A servo motor's stator is a bonded pack of 0.35 mm laminations, 88.9 mm long within 0.2 mm, and its ends are neither exact nor square. One piece at each end must give it a true face and a true centre for the bearing shields. The finished stator is 93 ±0.05 mm long. Each shield has a 78 g7 spigot 1.8 mm high and an O-ring that presses on the face between diameters 78.6 and 81.6. The laminations' outline is four lobes within 84.2 mm, with 4.5 mm holes at (±38, ±22.5) and (±22.5, ±38) for tie screws and pins; the screws clamp with 2.5 kN each. The winding head inside reaches a radius of 36.8 mm. At two per motor, 20,000 are needed a year.

Thin sheets can't be bored to a clean seat, because the tool would lift their edges. A solid plate can, so it is bonded to the pack and machined with it.

It is stamped from 2.5 mm DC01 in the laminations' own outline, with the same eight holes and a 77 mm opening, which lets the mandrel through and leaves 0.5 mm a side to bore. After baking, the stator goes on a mandrel in its bore, and each plate is faced to about 2.05 mm and bored to 78 H7. The 0.45 mm taken off absorbs the pack's error in length and squareness.

The finished thickness leaves 0.25 mm between the spigot's end and the first lamination, so the joint closes on its face. Between the bore's chamfer and the nearest holes 2.6 mm of flat metal remains, which is the O-ring's track. A 0.3 mm chamfer leads the spigot in.

The part in build123d (millimetres):

```python
"""Stack end plate."""

import math
from build123d import *

WIDTH = 85
HALF = WIDTH / 2
LOBE_HALF = 26.7
HOLLOW_AT, HOLLOW_R = 29.3, 6
TIE_X, TIE_Y = 38, 22.5
TIE_SPOTS = [(sx * TIE_X, sy * TIE_Y) for sx, sy in ((1, 1), (-1, 1), (-1, -1), (1, -1))]
M4_CLEAR = 4.5
STATOR_L = 93
SHEET_T, SHEETS = 0.35, 254  # laminations; one more or less is taken until the pack is within 0.2 of this length
STACK_L = SHEETS * SHEET_T
PLATE_T = (STATOR_L - STACK_L) / 2
LEAD_IN = 0.3
REGISTER_D = 78
STACK_INSET, STACK_CORNER = 0.4, 5


def rounded(corners):
    """An outline through (x, y) or (x, y, radius)."""
    with BuildSketch() as outline:
        Polygon(*[c[:2] for c in corners], align=None)
        for x, y, radius in [c for c in corners if len(c) == 3]:
            fillet(outline.vertices().sort_by_distance((x, y, 0))[0], radius)
    face = outline.face()
    return face if face.normal_at().Z > 0 else -face


def lobe_corners(inset, corner):
    """The corners of the body's outline, drawn in by inset."""
    slope = math.atan2(HOLLOW_AT - LOBE_HALF, HALF - HOLLOW_AT)
    side, hollow = LOBE_HALF - inset * (1 - math.sin(slope)) / math.cos(slope), HOLLOW_AT - inset / (math.cos(slope) + math.sin(slope))
    quarter = [(HALF - inset, side, corner - inset), (hollow, hollow, HOLLOW_R + inset), (side, HALF - inset, corner - inset)]
    return [(x * c - y * s, x * s + y * c, r) for c, s in ((1, 0), (0, 1), (-1, 0), (0, -1)) for x, y, r in quarter]


def stack_holes():
    """Eight holes, so that a lamination fits whichever way it is turned; four take the tie screws, two the pins."""
    return TIE_SPOTS + [(y, x) for x, y in TIE_SPOTS]


with BuildPart() as plate:
    with BuildSketch():
        add(rounded(lobe_corners(STACK_INSET, STACK_CORNER)))
        with Locations(*stack_holes()):
            Circle(M4_CLEAR / 2, mode=Mode.SUBTRACT)
    extrude(amount=PLATE_T)
    with Locations((0, 0, PLATE_T)):
        CounterSinkHole(REGISTER_D / 2, REGISTER_D / 2 + LEAD_IN, PLATE_T, 90)  # takes a shield's spigot; turned on the baked stator, true to its bore

result = plate.part
```
